This piston meters liquid in one channel of a pipetting robot: 200 microlitres in a stroke of 16 mm. Take its lower end at rest as zero. It runs in a 4.2 mm plastic barrel that ends at −28 mm, through an O-ring of 1 mm cord whose seat is 5.65 mm across and lies between 4.7 and 6 mm. An aluminium shelf lies on the barrel and closes the seat; the piston passes it in a 4.2 mm hole from 6 to 16 mm. A common ram drives all six; its 4.5 mm hole runs from 49 to 69 mm, and on top lies a 1.5 mm plate with a slot 3.1 mm wide that has to take the piston along both ways. Over its full travel the ram goes 1 mm up and 25 mm down. If one barrel jams, the ram's full 280 N can reach that piston. The air around it is humid, and 900 are needed a year.

Volume over stroke sets the diameter: 200 mm³ / 16 mm = 12.5 mm², which is a 4 mm rod. Its surface runs in an O-ring thousands of times, so it is stainless 303, turned at both ends, ground on the sealing diameter and passivated. The ring is squeezed to 0.825 mm, about 17 %.

The piston is 73 mm long. With the ram fully up, its lower end is still 3.7 mm below the seal, so it never has to find its way back in. Fully down, it stops 3 mm short of the barrel's end. A taper 1 mm long leads it through the seal once, at assembly.

A groove 1.6 mm wide, with a 2.6 mm neck, begins at 69 mm. The slotted plate slips into it with 0.1 mm of play and drives the piston both ways, yet leaves it free to move sideways, so the barrel and the shelf's hole above it guide it. At 280 N the neck sees about 53 MPa.

CAD program (OpenSCAD, mm):

```openscad
// Piston.

$fn = 96;

RAM_Z = [153, 173];
COMB_T = 1.5;
PISTON_D = 4;
PISTON_Z = [104, 177];
PISTON_NECK = 2.6;
PISTON_L = PISTON_Z[1] - PISTON_Z[0];
PISTON_GROOVE = [RAM_Z[1] - PISTON_Z[0], RAM_Z[1] - PISTON_Z[0] + COMB_T + 0.1];

r = PISTON_D / 2;
neck = PISTON_NECK / 2;

rotate_extrude()
    polygon([
        [0, 0],
        [r - 0.4, 0],
        [r, 1],
        [r, PISTON_GROOVE[0]],
        [neck, PISTON_GROOVE[0]],
        [neck, PISTON_GROOVE[1]],
        [r, PISTON_GROOVE[1]],
        [r, PISTON_L - 0.3],
        [r - 0.3, PISTON_L],
        [0, PISTON_L]
    ]);
```
